A hollow drive shaft in the robot's forearm is a steel tube, 42 mm outside and 36 mm inside, with a splined end joined to each mouth. Both ends are the same part, and that is your job.

Each end plugs into a hub with an internal involute spline: module 1, 40 teeth, 20°, 38.4 mm inside the teeth and 42.2 mm at their roots, 41 mm deep. With the shaft centred, the hub's face stands 20.75 mm from the tube's mouth. The shaft should float 0.75 mm each way, and the ends limit that float.

Another shaft, 30 mm in diameter, turns inside and must pass through freely. Peak torque is 24 Nm, with constant reversing, at up to 2,700 rpm. The joint to the tube must run true and is permanent. We use 3,000 a year.

The 30 mm shaft inside sets the bore: 32 mm, for 1 mm all round. The hub sets the spline. What lies between is thin, so I choose quenched and tempered 42CrMo4, turned and hobbed. It has to be preheated for welding, which is the price of its strength.

From the tube outward there are four steps:
- A spigot, 36.5 mm g6 by 12 mm, enters the tube and makes the joint run true. A 35.8 mm spigot would go into the 36 mm bore as it is, but with 0.2 mm of play the part could sit 0.1 mm off centre and run out by 0.2 mm. So I ask the tube's designer to bore both mouths to 36.5 mm H7, 14 mm deep and true to the tube's outside. That leaves 0.05 mm of play at most, and so no more than 0.05 mm of run-out.
- A 20 mm collar, 42 mm across, is welded flush with the tube. Its face stops 0.75 mm short of the hub and so limits the float.
- A 14 mm neck of 37.1 mm lies just under the teeth's 37.5 mm root circle, so the hob can run out.
- The spline is 24 mm long and ends 38 mm from the collar, inside the hub's 41 mm.

The neck's wall is 2.55 mm. At 24 Nm it sees only about 5 MPa.

The part in CadQuery (millimetres):

```python
"""A4 spline end. z runs from the collar's face toward the hub; the tube's mouth is at z = -20."""

import math
import cadquery as cq


def polar(radius, angle):
    return radius * math.cos(math.radians(angle)), radius * math.sin(math.radians(angle))


PLAY = 0.04  # half of it comes off the spigot's diameter, which puts it in g6; the tube's mouth is bored to H7
MOUTH = 36.5
BORE = 32
MODULE = 1
TEETH = 40
SPLINE = 24
SPLINE_NECK = 14
SPLINE_PLAY = 0.04
COLLAR = 20
SPIGOT = 12


def spline_end_profile():
    outer, neck, tip = MODULE * (TEETH / 2 + 1), MODULE * (TEETH / 2 - 1.25) - 0.2, SPLINE_NECK + SPLINE
    spigot = (MOUTH - PLAY / 2) / 2
    return [(BORE / 2, -COLLAR - SPIGOT), (spigot - 0.5, -COLLAR - SPIGOT), (spigot, 0.5 - COLLAR - SPIGOT), (spigot, -COLLAR), (outer, -COLLAR), (outer, 0), (neck, 0),
            (neck, SPLINE_NECK), (outer, SPLINE_NECK), (outer, tip - 1), (outer - 1, tip), (BORE / 2, tip)]


def turned(profile):
    """Revolves a profile of (radius, height) about z."""
    return cq.Workplane("XZ").polyline(profile).close().revolve(360, (0, 0, 0), (0, 1, 0))


def flank(module, teeth, radius, backlash):
    """Half the angle that an involute tooth takes up at a radius."""
    involute = lambda a: math.tan(a) - a
    base = module * teeth / 2 * math.cos(math.radians(20))
    return math.degrees((math.pi / 2 - backlash / module) / teeth + involute(math.radians(20)) - involute(math.acos(min(base / radius, 1))))


def tooth_gaps(module, teeth, backlash, start, end):
    """A ring with involute teeth left out of it, the first one's middle on +x."""
    radii = [module * (teeth / 2 + h) for h in (-1.25, 0, 1)]
    flanks = [[polar(r, 360 * k / teeth + side * flank(module, teeth, r, backlash)) for r in radii[::-side]] for k in range(teeth) for side in (-1, 1)]
    ring = cq.Workplane("XY", origin=(0, 0, start)).circle(module * (teeth / 2 + 1.5))
    ring = ring.moveTo(*flanks[0][0]).threePointArc(*flanks[0][1:])
    for first, middle, last in flanks[1:]:
        ring = ring.lineTo(*first).threePointArc(middle, last)
    return ring.close().extrude(end - start)


result = turned(spline_end_profile()).cut(
    tooth_gaps(MODULE, TEETH, SPLINE_PLAY, SPLINE_NECK - 1, SPLINE_NECK + SPLINE + 1)
)
```
